- The stiff core of a foam seat pad; the foam is moulded round it.
- Datum: the stool's column axis, and the top of the steel channel that carries the seat.
- Channel: level flanges, 124 mm across in all, from 190 mm behind the axis to 100 mm in front of it. Four M6 screws come up through them, at 50 mm to each side, 120 mm behind and 80 mm in front of the axis. They reach 12.5 mm above the datum.
- The pad is about 460 mm wide and 420 mm deep. Its rim must stay soft for at least 20 mm.
- The seat is to cup the sitter: 200 mm to each side, the board should lie at least 15 mm higher than in the middle.
- Load: 1,200 N, at worst all of it 150 mm to one side.
- 20,000 a year, light and cheap.

Bent plywood gives the cupped shape in one pressing. Flat steel sheet would need over 3 mm to carry the load at 200 MPa, about three times the weight, and a moulded shell needs a large tool.

The board is 12 mm thick. With 1,200 N at 150 mm to one side, it bends over the flange's edge, 88 mm further in: 106 Nm over the 283 mm of its length that lie on the flange is 15.5 MPa, which plywood bears easily. The thickness also takes the 9 mm shank of a pronged T-nut in each of the four 7.5 mm holes, so the screws pull on steel and not on wood.

The middle 176 mm stays flat to lie on the flanges. Outside that, the sides rise at 12 degrees and are about 22 mm up near the edge. The bend has a 100 mm radius, so that the veneers follow without cracking.

The outline keeps 25 mm inside the pad's rim, with large round corners, so nobody feels an edge through the foam.

CAD program (FreeCAD, mm):

```python
"""Seat board."""

from math import cos, radians, tan
import FreeCAD as App
import Part
from FreeCAD import Vector

SEAT_SCREWS = [(x, y) for x in (-50, 50) for y in (-120, 80)]  # 100 x 200 seat pattern
BOARD_PLAN = [(180, -183), (211, 190)]  # 25 inside the rim all round
BOARD_T = 12
BOARD_FLAT = 100
BOARD_BEND = 12
BOARD_R = 100
T_NUT_D = 7.5


def both(half):
    """The right half of an outline, and its mirror image."""
    return half + [(-x, y) for x, y in half[::-1]]


def prism(points, direction):
    """A closed outline, extruded."""
    wire = Part.makePolygon(points + points[:1])
    return Part.Face(wire).extrude(direction)


def edges_along(solid, axis):
    """The straight edges that run parallel to an axis."""
    return [
        e for e in solid.Edges
        if isinstance(e.Curve, (Part.Line, Part.LineSegment))
        and e.tangentAt(e.FirstParameter).cross(axis).Length < 1e-6
    ]


def dished(thickness):
    """A slab that is level in the middle, and whose sides rise."""
    a = radians(BOARD_BEND)
    rise = (260 - BOARD_FLAT) * tan(a)
    side = [
        (BOARD_FLAT, 0),
        (260, rise),
        (260, rise + thickness / cos(a)),
        (BOARD_FLAT - thickness * tan(a / 2), thickness),
    ]
    slab = prism([Vector(x, -250, z) for x, z in both(side)], Vector(0, 500, 0))
    upper = [e for e in edges_along(slab, Vector(0, 1, 0)) if abs(e.CenterOfMass.z - thickness) < 1e-4]
    slab = slab.makeFillet(BOARD_R, upper)  # upper bends
    lower = [e for e in edges_along(slab, Vector(0, 1, 0)) if abs(e.CenterOfMass.z) < 1e-4]
    return slab.makeFillet(BOARD_R + BOARD_T, lower)  # lower bends


plan = prism([Vector(x, y, 0) for x, y in both(BOARD_PLAN)], Vector(0, 0, 50))
plan = plan.makeFillet(135, [e for e in edges_along(plan, Vector(0, 0, 1)) if e.CenterOfMass.y < 0])
plan = plan.makeFillet(60, [e for e in edges_along(plan, Vector(0, 0, 1)) if e.CenterOfMass.y > 0])

screw_holes = [Part.makeCylinder(T_NUT_D / 2, 100, Vector(x, y, -50)) for x, y in SEAT_SCREWS]

result = dished(BOARD_T).common(plan).cut(screw_holes)
Part.show(result)
```
